Guitar neck with head, 3,000 a year. Datum: the face under the fingerboard; x from the bridge line.

- Fingerboard: x = 167 to 628.65, 59 narrowing to 43 mm; then a 5 mm nut. Two 3 mm pins, at (192, −10) and (577, 10), stand 5.5 mm into the neck.
- Strings: 750 N in all, 7.3 mm above the face at the nut. They must press down in it.
- Body: its top slopes 2° to the face. At its end wall, x = 238, the top lies 5.7 mm and the mortise floor 44.2 mm below the face. The mortise is 34 mm wide, its mouth rounded with a 4 mm radius, and open to x = 167; the wall goes on 10 mm below its floor.
- Two-way truss rod: 440 x 6 x 9 mm. Its 7 mm barrel, 14 mm long, ends at x = 629.65 and takes a 4 mm key, swung 60°.
- Six tuners: 10 mm holes, 14 mm wood, 2.2 mm screws.
- Rod cover: 2 mm screws, 5 and 36 mm past the nut.
- Strap button: 3.5 mm screw under the heel.

One piece of mahogany, routed from both sides. The heel needs about 48 mm of depth. With the head tilted 9° it drops 41 mm, so it comes out of the same blank; 14° would need about 57 mm.

At the nut the neck is 14 mm deep, growing to 16.7 mm before the heel. The weakest section is at the rod's barrel: 750 × 13.4 / 945 + 750 / 398 = 12.5 MPa, without the board's help, which mahogany bears along its grain. Nearly 4 mm of wood stays under the barrel.

The barrel's room is wider than the channel, so its end stops the rod from sliding toward the head. Beyond it a pocket 14 mm wide lets the key swing.

The tenon is 33.8 mm wide, for glue, with 4 mm root radii against splitting. The heel laps 4 mm below it and hides the mortise. The tuners stand three a side, which keeps the head short.

The part in CadQuery (millimetres):

```python
"""Neck."""

import math
import cadquery as cq

SCALE = 628.65
JOINT = 238
RIM_H = 44
PLATE = 4.5
GLUE_PLAY = 0.05
TOP_ARCH = 7
BACK_ARCH = 11
NECK_ANGLE, NECK_RISE = 2, 7  # the face falls 2 degrees toward the head, against the flat edge of the body's arched top; it runs 7 above the arch's crown
NUT_W, NUT_T, BOARD_END, BOARD_END_W = 43, 5, 167, 59
TENON_W, TENON_PLAY, TENON_R, MORTISE_DEPTH, HEEL_LAP = 34, 0.2, 4, 34, 4  # the heel laps over the rim below the mortise
HEEL = [(262, 85), (266, 63), (272, 45), (281, 31.5), (293, 23), (307, 19), (322, 17.2), (337, 16.7)]  # x, depth of the half ellipse
NUT_DEPTH = 14
THROAT = [(12, 29, 18), (24, 48, 25), (37, 80, 36)]  # beyond the nut, half width, depth
HEAD_ANGLE, HEAD_T = 9, 14
HEAD_FLARE = [(17, 27), (34, 41.5)]  # beyond the nut, half width
HEAD_SIDE = (97, 31.8)
HEAD_END = [(150, 29.5), (166.5, 4), (167, -29.5)]
TUNER_ROWS = [(47, 26), (85, 20), (123, 17.3)]  # along the head's face, from the middle
ROD_L = 440
ROD_W = 6
ROD_DEPTH = 9.1
ROD_BARREL_L = 14
BARREL_ROOM_W, BARREL_ROOM_DEPTH = 7.5, 10  # its end keeps the rod from sliding toward the head
ACCESS_X, ACCESS_L, ACCESS_W = 11, 10, 14  # beyond the nut: here a 4 mm hexagon key (ISO 2936) swings over 60 degrees
COVER_SCREWS = [(36, 0), (5, 9), (5, -9)]
BOARD_PINS, BOARD_PIN_D, BOARD_PIN_L, BOARD_PIN_STAND = [(192, -10), (577, 10)], 3, 8, 2.5  # they place the board for gluing
TUNER_HOLE = 10
TUNER_LUG = (-8.5, 6.5)
STRAP_H = 10
HEEL_BUTTON_X = 259
PILOTS = {2: 1.4, 2.2: 1.6, 3.5: 2.5}  # in wood, by the screw's size
RIM_Z = BACK_ARCH + PLATE
TOP_Z = RIM_Z + RIM_H
HEAD_X = SCALE + NUT_T
ROD_X = SCALE + 1
MORTISE_Z = TOP_Z - MORTISE_DEPTH
HEEL_Z = MORTISE_Z - HEEL_LAP
MOUTH_Y = TENON_W / 2 + TENON_R
BOARD_PIN_HOLE = BOARD_PIN_D + GLUE_PLAY


def half_width(x):
    return (NUT_W + (BOARD_END_W - NUT_W) * (SCALE - x) / (SCALE - BOARD_END)) / 2


CROWN = cq.Location((0, 0, TOP_Z + PLATE + TOP_ARCH), (0, NECK_ANGLE, 0))
NECK = CROWN * cq.Location((0, 0, NECK_RISE))
HEAD = cq.Location((HEAD_X, 0, 0), (0, HEAD_ANGLE, 0))  # in the neck's coordinates, as are the next three
TUNERS = [HEAD * cq.Location((x, side * y, -HEAD_T), (0, 0, 90 * side)) for side in (-1, 1) for x, y in TUNER_ROWS[::-side]]
TUNER_SCREWS = [place * cq.Location((TUNER_LUG[0], math.copysign(TUNER_LUG[1], place.toTuple()[0][1]), 0), (180, 0, 0))
                for place in TUNERS]
HEEL_BUTTON = NECK.inverse * cq.Location((HEEL_BUTTON_X, 0, HEEL_Z), (180, 0, 0))
STRAP_SCREW_L = 30


def head_plan():
    """The head's outline, from the nut on."""
    nut = half_width(HEAD_X)
    (x1, y1), (x2, y2) = HEAD_FLARE
    side_x, side_y = HEAD_SIDE
    return (
        cq.Workplane("XY", origin=(HEAD_X, 0, 0))
        .moveTo(0, nut)
        .threePointArc((x1, y1), (x2, y2))
        .threePointArc((side_x, side_y), HEAD_END[0])
        .threePointArc(HEAD_END[1], HEAD_END[2])
        .threePointArc((side_x, -side_y), (x2, -y2))
        .threePointArc((x1, -y1), (0, -nut))
        .close()
    )


def neck_loft(rows):
    """Half ellipses under the neck's face: x, half width, depth."""
    wires = []
    for x, half, depth in rows:
        center, along = cq.Vector(x, 0, 0), cq.Vector(1, 0, 0)
        if half >= depth:
            arc = cq.Edge.makeEllipse(half, depth, pnt=center, dir=along, xdir=cq.Vector(0, 1, 0), angle1=180, angle2=360)
        else:
            arc = cq.Edge.makeEllipse(depth, half, pnt=center, dir=along, xdir=cq.Vector(0, 0, -1), angle1=-90, angle2=90)
        wires.append(cq.Wire.assembleEdges([arc, cq.Edge.makeLine(arc.endPoint(), arc.startPoint())]))
    return cq.Solid.makeLoft(wires)


def rod_channels():
    """The truss rod's channel and the wider rooms for its barrel and its key."""
    channels, access = [], HEAD_X + ACCESS_X
    for start, end, wide, depth in ((ROD_X - ROD_L, access, ROD_W + 0.2, ROD_DEPTH),
                                    (ROD_X - ROD_BARREL_L, ROD_X - 1, BARREL_ROOM_W, BARREL_ROOM_DEPTH),
                                    (access, access + ACCESS_L, ACCESS_W, ROD_DEPTH)):
        channels.append(
            cq.Workplane("XY", origin=((start + end) / 2, 0, 0))
            .slot2D(end - start + wide, wide)
            .extrude(-depth)
        )
    return channels


def carved_neck():
    slab = cq.Workplane(cq.Plane(HEAD)).rect(2 * JOINT, 2 * NUT_W).extrude(-HEAD_T)
    throat = neck_loft([(HEAD_X, half_width(HEAD_X), NUT_DEPTH), *((HEAD_X + x, half, depth) for x, half, depth in THROAT)])
    around_throat = (
        cq.Workplane("XY", origin=(HEAD_X, 0, -RIM_H))
        .box(THROAT[-1][0], 2 * NUT_W, RIM_H, centered=(False, True, False))
        .cut(throat)
    )
    head = head_plan().extrude(-RIM_H).intersect(slab).cut(around_throat)

    block, heel, shaft = (
        neck_loft([(x, half_width(x), depth) for x, depth in rows])
        for rows in ([(BOARD_END, HEEL[0][1]), HEEL[0]], HEEL, [HEEL[-1], (HEAD_X, NUT_DEPTH)])
    )
    below_heel = (
        cq.Workplane(cq.Plane(NECK.inverse * cq.Location((0, 0, HEEL_Z))))
        .rect(2 * SCALE, 2 * NUT_W)
        .extrude(-2 * RIM_H)
    )
    return cq.Workplane(obj=block).union(heel).union(shaft).cut(below_heel).union(head)


def neck_pilots():
    """Place, diameter and depth of each screw's pilot hole."""
    return [*((place, PILOTS[2.2], 9) for place in TUNER_SCREWS),
            *((HEAD * cq.Location((x, y, 0)), PILOTS[2], 9) for x, y in COVER_SCREWS),
            (HEEL_BUTTON, PILOTS[3.5], STRAP_SCREW_L - STRAP_H)]


# cheeks and shoulders of the tenon
tenon_y = (TENON_W - TENON_PLAY) / 2
cheek_y = (NUT_W + tenon_y) / 2
cheeks = (
    cq.Workplane("XY")
    .pushPoints([(0, -cheek_y), (0, cheek_y)])
    .rect(2 * JOINT, NUT_W - tenon_y)
    .extrude(-2 * RIM_H)
    .edges("|Z")
    .filter(lambda edge: abs(edge.Center().y) < MOUTH_Y)
    .fillet(TENON_R)
)
neck = carved_neck().cut(cheeks.val().moved(NECK.inverse * cq.Location((0, 0, TOP_Z + PLATE))))

below_tenon = (
    cq.Workplane(cq.Plane(NECK.inverse * cq.Location((0, 0, MORTISE_Z))))
    .rect(2 * JOINT, 2 * NUT_W)
    .extrude(-2 * HEEL_LAP)
)
neck = neck.cut(below_tenon)

board_pins = (
    cq.Workplane("XY")
    .pushPoints(BOARD_PINS)
    .circle(BOARD_PIN_HOLE / 2)
    .extrude(-(BOARD_PIN_L - BOARD_PIN_STAND))
)
neck = neck.cut(board_pins)

for channel in rod_channels():
    neck = neck.cut(channel)
for place in TUNERS:
    neck = neck.cut(cq.Workplane(cq.Plane(place)).circle(TUNER_HOLE / 2).extrude(HEAD_T + 1, both=True))
for place, d, depth in neck_pilots():
    neck = neck.cut(cq.Workplane(cq.Plane(place)).circle(d / 2).extrude(-depth))

result = neck
```
